This is the hub of a regulator's diaphragm. It joins rubber and backing plate, and vents the outlet when the pressure is too high. Zero is the diaphragm's underside.

- Diaphragm: 14.4 mm bore, 1.5 mm thick, to be nipped to 1.2 mm.
- Steel plate above it: 28 mm across, 2 mm thick, 12.1 mm bore; it must never come off.
- Main spring on the plate: 16.2 mm inside, to be centred.
- Rubber relief pad: 6.8 mm across, 1.5 mm thick, 2 mm hole, held in the hub with its face at −0.7.
- Valve stem from below: 5.92 mm across, tip at −0.5, closing the pad's hole.

The hub moves 3 mm down and 1 mm up. With the supply off it lands on a floor at −5, 21 mm across, and carries 750 N from the spring. Outlet pressure is up to 10 bar, with oily air at 0 to 80 °C. We make 8,000 a year.

The hub must clamp rubber to a set thickness and still pass 750 N from spring to floor. A shoulder 14.4 mm across and 1.2 mm high does both: the plate lands on it, so the rubber is nipped to 1.2 mm and no further. The shoulder carries 750/48 mm² = 16 MPa. Without it the rubber ring would take 750/151 mm² = 5 MPa and creep out.

Below the rubber is a flange, 20 mm across and 2 mm thick, which lands flat on the floor.

I turn it from C260 brass, which is ductile enough for the thin upper rim to be rolled over the plate. That fixes the plate for good without a nut. The rolled rim is 15 mm across and centres the spring.

A 6.5 mm pocket, 2.8 mm deep from below, grips the 6.8 mm pad and leaves the stem about 0.3 mm all round. A 2 mm hole above the pad lets the excess air out.

CAD program (build123d, mm):

```python
"""Relief seat. Its rim is rolled over the plate, and centres the spring."""

from collections import namedtuple
from math import radians, tan
from build123d import *

STOCK = 0.4  # the cutter of each hole starts twice this far outside the face
LIFT = 3
DIAPHRAGM_Z, RUBBER, NIP, CUP_Z = 19.5, 1.5, 1.2, 14.5  # diaphragm's underside and floor are heights above the regulator's port axis, and only their difference counts here; the diaphragm is squeezed to NIP
PLATE_T = 2
Cut = namedtuple("Cut", "tool d depth pitch", defaults=(0, 0))
UP = (0, 0, 1)
CUT = Mode.SUBTRACT


def facing(at, way):
    """A plane that looks along a way; its x is the part's x, or level and toward y where the way has a share of x."""
    return Plane(at, x_dir=(-way[1] / way[0], 1, 0) if way[0] else (1, 0, 0), z_dir=way)


def turned(profile, mode=Mode.ADD, at=(0, 0, 0), way=UP):
    """Revolves a profile of (radius, height)."""
    axis = facing(at, way)
    with BuildSketch(Plane(at, x_dir=axis.x_dir, z_dir=-axis.y_dir)) as section:
        Polygon(*profile, align=None)
    return revolve(section.sketch, Axis(at, way), mode=mode)


def solid(profile):
    """A profile closed along its axis."""
    return [(0, profile[0][1]), *profile, (0, profile[-1][1])]


def machine(holes):
    for at, way, cuts in holes:
        for tool, d, depth, _ in cuts:
            point = {"drill": d / 2 / tan(radians(59)), "sink": d / 2}.get(tool, 0)
            turned([(0, -2 * STOCK), (d / 2, -2 * STOCK), (d / 2, depth), (0, depth + point)], CUT, at, way)


def ring(r0, r1, z0, z1, mode=Mode.ADD):
    return turned([(r0, z0), (r1, z0), (r1, z1), (r0, z1)], mode)


def spindle(profile, grooves=(), holes=()):
    """A turned piece: its outline, its grooves (radius, from, to) and its holes."""
    with BuildPart() as piece:
        turned(solid(profile))
        for groove in grooves:
            ring(20, *groove, CUT)
        machine(holes)
    return piece.part


RELIEF_TOP, RELIEF_FOOT = NIP + PLATE_T, CUP_Z + LIFT - DIAPHRAGM_Z  # with the supply off, its foot rests on the body and carries the spring
RELIEF_SHOULDER, RELIEF_PAD_Z = 7.2, -0.7  # the plate bears on the shoulder, not on the rubber; the stem's tip shuts on the pad
RELIEF_WAY = [((0, 0, RELIEF_FOOT), UP, [Cut("flat", 6.5, RELIEF_PAD_Z + RUBBER - RELIEF_FOOT), Cut("drill", 2, 5)])]


def relief_outline(top):
    return [(6, top), (6, NIP), (RELIEF_SHOULDER, NIP), (RELIEF_SHOULDER, 0), (10, 0), (10, RELIEF_FOOT)]


with BuildPart() as seat:
    add(spindle(relief_outline(RELIEF_TOP), holes=RELIEF_WAY))
    ring(5, 7.5, RELIEF_TOP, RELIEF_TOP + 1.2)
    ring(0, 5, 2, 6, CUT)

result = seat.part
```
